The fixed contacts of an SF6 interrupter hang from this piece, which passes 3150 A into the upper terminal. The terminal is a flat copper tongue, 52 mm wide, that comes from the rear and ends 16 mm in front of the pole's axis. Four M8 screws come down through it, ±17 mm across at 12 mm behind the axis and ±10 mm at 30, reach 15 mm below its underside and pull with 14 kN each. A ring of contact fingers, Ø96 outside with an M88 × 1.5 inner thread, must seat its end face 4 mm below that underside. An arcing pin with an M12 thread hangs on the axis. Hot gas from the arc rises inside the ring and must escape upward past the tongue. The moving nozzle comes up to 46 mm below the tongue. 1800 a year are needed.

The finger ring and the arcing pin share one axis, so the carrier is a turned disc. ETP copper carries the current, and silver keeps the joints' resistance low.

It is 18 mm thick, so that all 15 mm of each M8 screw find thread in the soft copper: 14 000 / (π × 8 × 15) = 37 MPa.

The finger ring screws on from below against a rim of Ø96 × 4 mm. A tight shoulder passes current better than thread flanks alone. Behind the thread, a relief of Ø86 lets the ring run fully home. There the rim's root has π × 86 × 4 = 1080 mm², or 2.9 A/mm² even if the thread carried nothing. The arcing pin's M12 thread goes through the middle.

Five vents of 14 mm lie on a 66 mm circle, 45° apart, at the sides and front. Three more would complete the circle, but the tongue would cover most of their area. The five open 770 mm² and leave 3 mm of copper to the relief.

The part in build123d (millimetres):

```python
"""Contact carrier. z = 0 lies on the upper terminal."""

from math import cos, radians, sin
from build123d import *

O = Vector(0, 0)


def polar(radius, angle, about=O):
    return about + Vector(radius * cos(radians(angle)), radius * sin(radians(angle)))


FLOAT = 0.2
LEAD_IN = 1
CONTACT_SCREWS = [Vector(s * x, y) for x, y in ((17, 27), (10, 45)) for s in (-1, 1)]
CONTACT_THREAD = 8
CLAMP_SHIFTS = (O, Vector(0, -15))
CARRIER_SCREWS = [p + CLAMP_SHIFTS[1] for p in CONTACT_SCREWS]
RELIEF = 3
CARRIER_T = 18
CARRIER_RIM = 4
VENTS, VENT_D = [polar(33, 180 + 45 * k) for k in range(5)], 14  # hot gas leaves into the head
FINGER_D = 96
FINGER_THREAD = 88
ARC_PIN_THREAD = 12
DOWN = (Align.CENTER, Align.CENTER, Align.MAX)


def outline(points, mode=Mode.ADD):
    """A polygon through the points, either way round."""
    points = [Vector(*p) for p in points]
    area = sum(a.X * b.Y - a.Y * b.X for a, b in zip(points, points[1:] + points[:1]))
    Polygon(*(points if area > 0 else points[::-1]), align=None, mode=mode)


def half_section(points):
    """A closed (radius, z) outline to revolve."""
    with BuildSketch(Plane.XZ) as section:
        outline(points)
    return section.sketch


def stepped(start, steps, bore=0, edge=0.5):
    """Half section of a shaft from z = start through steps of (diameter, up to z), with chamfered ends and a lead-in to each press seat."""
    points, z = [], start
    for k, (diameter, end) in enumerate(steps):
        before, behind = [LEAD_IN * (0 <= j < len(steps) and 0 < diameter - steps[j][0] < FLOAT) for j in (k - 1, k + 1)]
        points += [(diameter / 2, z + before), (diameter / 2, end - behind)]
        z = end
    (r0, z0), (r1, z1) = points[0], points[-1]
    if edge:
        points = [(r0 - edge, z0), (r0, z0 + edge), *points[1:-1], (r1, z1 - edge), (r1 - edge, z1)]
    return half_section([(bore / 2, z0), *points, (bore / 2, z1)])


def drill(plane, places, diameter, depth=None, point=False):
    """Holes into a plane against its normal: through both ways, or to a depth, flat or with the drill's point."""
    with Locations(*[plane.location * Pos(Vector(*p)) for p in places]):
        if depth is None:
            Cylinder(diameter / 2, 2000, mode=Mode.SUBTRACT)
        else:
            Cylinder(diameter / 2, depth, align=DOWN, mode=Mode.SUBTRACT)
            if point:
                with Locations((0, 0, -depth)):
                    Cone(0, diameter / 2, 0.3 * diameter, align=DOWN, mode=Mode.SUBTRACT)


with BuildPart() as piece:
    revolve(stepped(-CARRIER_T, [(FINGER_THREAD, -CARRIER_RIM - RELIEF), (FINGER_THREAD - 2, -CARRIER_RIM), (FINGER_D, 0)], ARC_PIN_THREAD, 1), Axis.Z)
    drill(Plane.XY, CARRIER_SCREWS, CONTACT_THREAD)
    drill(Plane.XY, VENTS, VENT_D)

result = piece.part
```
